This is the visible upper cover of a robotic lawn mower, 60,000 a year, and it lives in sun, rain and hose jets. Measured from the middle of the drive axle (x back, y right, z up), it rests on four brackets with flat tops at x -330, y ±175, z 68 and x -170, y ±189, z 87, reachable only from below. A rear cover runs in under its back edge and has two 7.8 mm locating holes at x 42, y ±82. Lid, light ring and stop key fill the deck from about x -363 to -4 and y ±95; a lidar hood of 108 x 75 mm sits at x -509 to -401. A bumper lies under the front edge and runs back inside the sides; it reaches up to z 47, out to y ±209 and back to x -178, and moves back by up to 14 mm when it is hit. The wheels, 100 mm in radius with tyres out to y ±203 and domed covers out to y ±210 in the middle, should be partly hidden at the front. It carries hand pressure only, and no fastener may show.

A large double-curved skin at this volume is moulded. ASA keeps its toughness in sunlight, and silver paint gives the finish. The wall is 3.5 mm, and the flanks lean 1 degree so that the part leaves the mould.

The two deck openings leave only a strip about 37 mm wide between lidar and lid. One of four cross ribs, each 6 mm high and at most 2.4 mm thick, stiffens it; the others stiffen the sides of the large opening.

Four posts reach down to the brackets and take 3.5 mm screws from below, so no head shows. At the back, two pegs, 7 mm thick at the root and 6.5 mm where they pass the rear cover's holes, keep the edges in line to within about 0.7 mm without more screws. The sides sweep down into wings outside the front of the wheels. Low down these are about 14 mm clear of the tyres, but they curve inward above, and only about 6 mm is left at the tyre's upper front edge; the domed wheel covers pass with about 9 mm. A bevel 4 mm wide runs along the wings' back edge and that of the deck.

CAD program (CadQuery, mm):

```python
"""Shell. x and y are measured from the middle of the drive axle, but z from 112 mm below it: the axle lies at z 112."""

from math import acos, cos, hypot, radians, tan
import cadquery as cq


def both(half):
    """A list of (x, y, ...) and its mirror image across the mower's middle."""
    return [*half, *((p[0], -p[1], *p[2:]) for p in reversed(half) if p[1])]


def oblong(x0, x1, y0, y1, r=0):
    return [(x0, y0, r), (x1, y0, r), (x1, y1, r), (x0, y1, r)]


def outline(plane, corners):
    """The closed outline through corners (x, y, radius), drawn on the workplane."""
    at = [cq.Vector(c[0], c[1], 0) for c in corners]
    bends = []
    for k, c in enumerate(corners):
        come, go = (at[k] - at[k - 1]).normalized(), (at[(k + 1) % len(at)] - at[k]).normalized()
        half = acos(max(-1, min(1, come.dot(go)))) / 2
        inward = (go - come).normalized()
        r = c[2] if len(c) > 2 else 0
        bend = (at[k] - come * (r * tan(half)), at[k] + inward * (r / cos(half) - r), at[k] + go * (r * tan(half))) if r else (at[k],)
        bends.append([(p.x, p.y) for p in bend])
    wire = plane.moveTo(*bends[0][-1])
    for bend in bends[1:] + bends[:1]:
        wire = wire.lineTo(*bend[0])
        if len(bend) == 3:
            wire = wire.threePointArc(bend[1], bend[2])
    return wire.close()


def prism(corners, z0, z1):
    """An outline at z0, drawn to z1."""
    return outline(cq.Workplane("XY", origin=(0, 0, z0)), corners).extrude(z1 - z0)


def posts(spots, d, z0, z1, draft=1):
    """Round posts or holes of diameter d at z0, narrowing towards z1 by their draft."""
    height = abs(z1 - z0)
    end = d / 2 - height * tan(radians(draft))
    return [cq.Solid.makeCone(d / 2, end, height, cq.Vector(x, y, z0), cq.Vector(0, 0, z1 - z0)) for x, y in spots]


def between(rows, x):
    """The row at x, on smooth curves through the given rows that never overshoot them."""
    k = min(max(sum(r[0] <= x for r in rows) - 1, 0), len(rows) - 2)
    rate = lambda i: [(b - a) / (rows[i + 1][0] - rows[i][0]) for a, b in zip(rows[i], rows[i + 1])]
    slope = lambda i: [2 * p * q / (p + q) if p * q > 0 else 0 for p, q in zip(rate(max(i - 1, 0)), rate(min(i, len(rows) - 2)))]
    h = rows[k + 1][0] - rows[k][0]
    t = (x - rows[k][0]) / h
    return [(1 + 2 * t) * (1 - t) ** 2 * a + t * (1 - t) ** 2 * h * p + t * t * (3 - 2 * t) * b + t * t * (t - 1) * h * q for a, b, p, q in zip(rows[k], rows[k + 1], slope(k), slope(k + 1))]


def sunk(curve, at, wall):
    """The points of the section curve(at), moved within its plane so that they lie one wall under the lofted surface."""
    points, before, after = curve(at), curve(at - 0.5), curve(at + 0.5)
    moved = []
    for k, p in enumerate(points):
        run = (points[min(k + 1, len(points) - 1)] - points[max(k - 1, 0)]).normalized()
        flat = (points[1] - points[0]).cross(points[-1] - points[0]).normalized()
        inward, ahead = flat.cross(run), after[k] - before[k]
        moved.append(p + inward * (wall * hypot(1, ahead.dot(inward) / ahead.dot(flat))))
    return moved


def smooth(points):
    return cq.Edge.makeSpline(points, parameters=list(range(len(points))))


def closed(*edges):
    """Curves that follow each other, closed by a straight line."""
    return cq.Wire.assembleEdges([*edges, cq.Edge.makeLine(edges[-1].endPoint(), edges[0].startPoint())])


def pilots(spots, d, mouth, end):
    return posts(spots, 0.8 * d, mouth, end, 0.55)


wall = 3.5
shell_rows = [
    (-518, 178, 26, 177, 70, 159), (-510, 185, 38, 183, 96, 157), (-495, 193, 46, 190, 113, 155), (-450, 211, 62, 207, 143, 150),
    (-400, 228, 76, 223, 168, 146), (-345, 242, 88, 236, 191, 142), (-280, 253, 100, 247, 209, 137), (-200, 260, 109, 253, 218, 132),
    (-100, 264, 114, 256, 221, 128), (0, 263, 118, 259, 220, 128), (95, 258, 120, 256, 216, 128)]
shell_stations = [-518, -513, -505, -492, -474, -452, -426, -396, -362, -325, -285, -245, -205, -165, -120, -75, -30, 15, 55, 95]
shell_fullness, shell_shoulder, shell_draft, shell_bevel = 0.7, 13, 1, (4, 2.2)  # the bevel's width and depth
shell_hem = [(-560, 167), (-420, 167, 400), (-264, 177, 22), (-158, 72, 34)]  # the lower edge from the side: brow, then wing
wing_tip, arch_x, arch_z = (-6, 76, 17), -86, 209
wing_edge = [(-71, 178, 70), (arch_x, 205, 10), (arch_x, arch_z)]
deck_edge = both([(arch_x, 260), (arch_x, 184, 11), (20, 158, 300), (75, 131, 42), (86, 0, 900)])  # in plan, round the wheel openings
deck_opening = both([(-367, 0, 60), (-346, 59, 60), (-262, 95.5, 150), (-75, 92.5, 300), (-8.4, 90, 30), (-2.6, 0, 600)])
nose_opening = oblong(-512, -400, -38.5, 38.5, 13)
shell_ribs = (-385, -290, -215, -130)
shell_screws = [(-330, 175, 180), (-170, 189, 199)]  # x, y and the height of the lug
shell_pegs = both([(42, 82)])


def shell_curve(x):
    """The shell's section at x, from the foot of the right flank over the deck to the foot of the left one."""
    _, crown, deck_y, deck_z, flank_y, flank_z = between(shell_rows, x)
    top, low = cq.Vector(x, deck_y, deck_z), cq.Vector(x, flank_y, flank_z)
    lean = tan(radians(shell_draft))
    corner_z = deck_z - (flank_y - deck_y) * tan(radians(shell_shoulder)) * min(1, (deck_z - flank_z) / 50)
    corner = cq.Vector(x, flank_y - lean * (corner_z - flank_z), corner_z)
    shoulder = cq.Edge.makeBezier([low, low + (corner - low) * shell_fullness, top + (corner - top) * shell_fullness, top])
    right = [low + cq.Vector(0, lean * drop, -drop) for drop in (90, 58, 33, 14)] + [shoulder.positionAt(k / 10) for k in range(11)]
    deck = [cq.Vector(x, deck_y * k / 3, crown - (crown - deck_z) * (k / 3) ** 2) for k in (2, 1, 0, -1, -2)]
    return right + deck + [cq.Vector(x, -p.y, p.z) for p in reversed(right)]


def shell_body(depth=0):
    sections = []
    for x in [shell_stations[0] + depth, *shell_stations[1:-1], shell_stations[-1] + depth]:
        points = sunk(shell_curve, x, depth)
        points[0], points[-1] = (p - cq.Vector(0, 0, depth) for p in (points[0], points[-1]))
        sections.append(closed(smooth(points[:15]), smooth(points[14:21]), smooth(points[20:])))
    return cq.Solid.makeLoft(sections)


def hem_cut():
    """All that lies under the shell's lower edge and behind its wings."""
    side = cq.Workplane("XZ", origin=(0, 300, 0))
    return outline(side, [*shell_hem, wing_tip, *wing_edge, (200, arch_z), (200, 0), (-560, 0)]).extrude(600)


def rim_bevel(rim, skin, steps=170):
    """The cutter of the bevel along rim, which lies on the shell's skin; it runs out at both ends."""
    (wide, deep), faces, sections = shell_bevel, skin.Faces(), []
    if rim.positionAt(0).y >= 0:
        wide = -wide
    for k in range(steps + 1):
        at = rim.positionAt(k / steps)
        run = (rim.positionAt(min((k + 0.7) / steps, 1)) - rim.positionAt(max((k - 0.7) / steps, 0))).normalized()
        spot = cq.Vertex.makeVertex(*at.toTuple())
        out = min(faces, key=lambda f: f.distance(spot)).normalAt(at).normalized()
        cut = run.cross(cq.Vector(0, 0, 1) if at.z > arch_z else cq.Vector(0, 1, 0)).cross(run)  # across the wall, along its cut edge
        at = at + out * ((deep + 0.3) * max(0, 1 - min(k, steps - k) / 4) ** 2)
        toe, heel = at - cut * (deep / cut.dot(out)), at + out.cross(run) * wide
        sections.append(cq.Wire.makePolygon([toe + (toe - heel) * 0.5, heel + (heel - toe) * 0.4, toe + (toe - heel) * 0.5 + out * 7], close=True))
    return cq.Solid.makeLoft(sections)


ribs = (
    cq.Workplane("XY", origin=(0, 0, 266))
    .pushPoints([(x, 0) for x in shell_ribs])
    .rect(2.4, 400)
    .extrude(196 - 266, taper=0.55)
    .cut(cq.Workplane(obj=shell_body(wall + 6)))
)

lugs = [post for x, y, z in shell_screws for post in posts(both([(x, y)]), 8.4, z + 36, z, 0.6)]
pegs = posts(shell_pegs, 7, 262, 234, 0.6)
room = cq.Workplane(obj=shell_body(wall)).cut(cq.Workplane().add(ribs).add(lugs + pegs))

skin = shell_body()
shell = cq.Workplane(obj=skin).cut(hem_cut().add(prism([*deck_edge, (200, -260), (200, 260)], arch_z - 2, 300)))


def on_rim(edge):
    """Whether an edge lies on the skin, along the wheel openings or the deck's rear."""
    p = edge.positionAt(0.5)
    return p.x > arch_x - 1 and p.z > 100 and skin.Shells()[0].distance(cq.Vertex.makeVertex(*p.toTuple())) < 0.02


rim = cq.Wire.assembleEdges([e for e in shell.edges().vals() if on_rim(e)])
openings = prism(deck_opening, 220, 280).add(prism(nose_opening, 172, 240))
holes = [hole for x, y, z in shell_screws for hole in pilots(both([(x, y)]), 3.5, z, z + 11)] + posts(shell_pegs, 3.2, 234, 256, 0.6)
shell = (
    shell
    .cut(cq.Workplane().add(rim_bevel(rim, skin)).add(openings))
    .cut(room)
    .cut(cq.Workplane().add(holes))
)

result = shell
```
